Each bell of an alarm clock is held on its post by one of these, which also holds an end of the carrying handle. The clock has two, so 400,000 a year are needed.

- The post's top has an M2.5 thread, 5.8 mm deep.
- On the post lie the bell (0.8 mm thick) and the handle's flat end (1.6 mm thick, 7.8 wide), both with 2.9 mm holes.
- On one side the handle begins to thicken 4 mm from the hole's axis.
- A hammer shakes the bell some tens of times a second while it rings, and the joint must not work loose.
- The clock weighs 3 N and is lifted by the handle.
- It is the topmost thing on each bell, in full view, and has to be tightened in assembly.

I make it as a small bolt with a decorative head, cold headed in C10C steel, with a trimmed hexagon and a rolled M2.5 thread, then chromed. At 400,000 a year heading wastes far less metal than turning from bar.

The stud is 7 mm long. Bell and handle take 2.4, which leaves 4.6 in the post, or 1.8 diameters, and it stops 1.2 short of the thread's end. Thread lock goes on in assembly because of the shaking.

The hexagon is 5.5 mm across flats, a common spanner size. Its corners reach 3.2 mm from the axis, so it sits wholly on the flat of the handle and clears the thickening by 0.8. It bears on about 20 mm² round the hole. Above the flats the head closes in a smooth dome, 7.6 mm high in all, so there is no sharp corner on top.

CAD program (CadQuery, mm):

```python
"""Finial."""

import math

import cadquery as cq

FINIAL_AF, FINIAL_H, FINIAL_HEX = 5.5, 7.6, 5.6
STUD_L = 7
TOP_STUD = (2.5, 0.45)


def stud(d):
    """The profile of a stud from its tip to its shoulder."""
    return [(0, -STUD_L), (d / 2 - 0.4, -STUD_L), (d / 2, 0.4 - STUD_L), (d / 2, 0)]


FINIAL_PROFILE = [(3.2, 0), (3.2, FINIAL_HEX - 0.4), (2.7, FINIAL_HEX), (2.2, FINIAL_H - 0.9), (1.2, FINIAL_H - 0.2), (0, FINIAL_H)]


hexagon = (
    cq.Workplane("XY")
    .polygon(6, FINIAL_AF / math.cos(math.pi / 6))
    .extrude(FINIAL_H, both=True)
)

finial = (
    cq.Workplane("XZ")
    .polyline(stud(TOP_STUD[0]) + FINIAL_PROFILE[:3])
    .spline(FINIAL_PROFILE[3:], tangents=[(-0.2, 1), (-1, 0)], includeCurrent=True)
    .close()
    .revolve(360, (0, 0), (0, 1))
    .intersect(hexagon)
)

result = finial
```
